The barrel joins the two end caps of an air cylinder and is the surface on which a 20 mm piston seals over a 10 mm stroke. The caps' shoulders stand 44.6 mm apart; from each shoulder inward, the cap's 19.96 mm spigot has a groove with an 18.2 mm floor for 1.2 mm, sloping out to full diameter at 2.1 mm, and an O-ring from 3.8 to 5.8 mm. At the 15 bar proof the caps pull apart with 471 N, a reed switch strapped outside must sense a magnet in the piston, coolant mist settles on it, and 20,000 are wanted a year for cylinders that are never opened for repair.

Drawn 304 stainless tube suits all of this: it withstands coolant, is ductile and hardly disturbs a magnet's field. It is sawn, faced and honed to 20 mm, and each end is turned out to a 20 degree lead-in, 21 mm wide at the mouth and 1.4 mm long. At assembly this closes the piston's lips and the caps' O-rings, which stand up to 20.6 mm across and would be cut by a square edge; the rolling then uses it up.

Because the cylinder is never opened, each end is rolled into the cap's groove at assembly, with no screws or rods. The rolled wall follows the groove's slope and thins to 0.6 mm at the lip, which stays against the shoulder.

The wall is 1 mm. Hoop stress at proof is 1.5 x 20 / 2 = 15 MPa and the pull adds 471 / 66 = 7 MPa along the tube, so strength leaves ample room. The straight part stays cylindrical over both O-rings and the piston's whole path.

CAD program (FreeCAD, mm):

```python
"""Barrel, along z with its middle at z = 0.

The places of the crimp, the rolled wall and the bead count from the cap's collar, STEP_L further out than the shoulder.
"""

import FreeCAD as App
import Part
from FreeCAD import Vector

BORE = 20
BODY_L = 76  # between the two mounting faces
BREAK = 0.3  # radius that rounds the bead
COLLAR_L = 15
STEP_L = 0.7
BARREL_D, BARREL_L = 22, BODY_L - 2 * (COLLAR_L + STEP_L)
CRIMP_D, CRIMP_FOOT, CRIMP_TOP = 18.2, 1.9, 2.8  # the groove's floor and its sloping wall
ROLLED_D, ROLLED_END = 19.4, 1.4  # the roller thins the wall and spreads it up to the shoulder: the tube keeps its length and volume
BEAD_D, BEAD_AT, BEAD_END = 22.6, 3.1, 3.5

collar = BARREL_L / 2 + STEP_L
points = [Vector(d / 2, 0, collar - s) for d, s in [
    (BORE, collar), (BARREL_D, collar), (BARREL_D, BEAD_END), (BEAD_D, BEAD_AT), (ROLLED_D, ROLLED_END),
    (ROLLED_D, STEP_L), (CRIMP_D, STEP_L), (CRIMP_D, CRIMP_FOOT), (BORE, CRIMP_TOP)]]
section = Part.Face(Part.makePolygon(points + points[:1]))

half = section.revolve(Vector(0, 0, 0), Vector(0, 0, 1), 360)
bead = [e for e in half.Edges if isinstance(e.Curve, Part.Circle) and abs(e.Curve.Radius - BEAD_D / 2) < 1e-6]
half = half.makeFillet(BREAK, bead)

result = half.fuse(half.mirror(Vector(0, 0, 0), Vector(0, 0, 1)))
Part.show(result)
```
